Four of these hang a battery tray under the equipment deck inside a sealed underwater robot, and 24 are needed a year. The tray's upper face lies 187 mm below the deck's underside; the deck is 6 mm thick with a countersunk 6.6 mm hole over each rod, and the tray is 3 mm thick with a plain 6.6 mm hole below it. Tray and batteries weigh 17.5 kg, and because the robot is hauled out standing on end, that weight also acts crosswise on the four. A battery can slide to within 8 mm of the axis of two of them; the air around is dry nitrogen.

The deck and tray fix the length at 187 mm, and their holes ask for an M6 thread in each end. I take 12 mm bright bar of 6061-T6, sawn to length and tapped, so no outside machining is needed beyond a 0.5 mm chamfer. The diameter leaves 3 mm of wall round the thread; an 8 mm bar would leave 1 mm. It also stays 2 mm clear of the battery.

The crosswise case governs. Each rod takes 17.5 x 9.81/4 = 43 N, and with both ends held square the moment is 43 x 187/2 = 4,000 N mm. That gives about 25 MPa at the threaded end and a sway of 0.3 mm. The threads are 15 mm deep, so a 16 mm screw through either plate can't bottom. In dry nitrogen the bar needs no coating.

CAD program (FreeCAD, mm):

```python
"""Tray rod."""

import FreeCAD as App
import Part
from FreeCAD import Vector

PITCH = {3: 0.5, 4: 0.7, 5: 0.8, 6: 1, 8: 1.25, 10: 1.5, 12: 1.75}
TAP_DRILL = {3: 2.5, 4: 3.3, 5: 4.2, 6: 5, 8: 6.8, 10: 8.5, 12: 10.2}
LEAD_IN = 0.5
LEDGE = 304
TRAY_Z = 114
ROD_D = 12
ROD_THREAD = (6, 15)
TRAY_T = 3
TRAY_TOP = TRAY_Z + TRAY_T
Z = Vector(0, 0, 1)


def sink(shape, d, depth, origin, z):
    return shape.cut(Part.makeCylinder(d / 2, depth, origin, -z))


def tap(shape, m, depth, origin, z):
    """A blind thread with its deeper core hole."""
    shape = sink(shape, m, depth, origin, z)
    return sink(shape, TAP_DRILL[m], depth + 2.5 * PITCH[m], origin, z)


def tapped_rod(d, length, m, depth):
    rod = Part.makeCylinder(d / 2, length)
    rod = rod.makeChamfer(LEAD_IN, [e for e in rod.Edges if isinstance(e.Curve, Part.Circle)])
    rod = tap(rod, m, depth, Vector(0, 0, length), Z)
    return tap(rod, m, depth, Vector(0, 0, 0), -Z)


ROD_L = LEDGE - TRAY_TOP

result = tapped_rod(ROD_D, ROD_L, *ROD_THREAD)
Part.show(result)
```
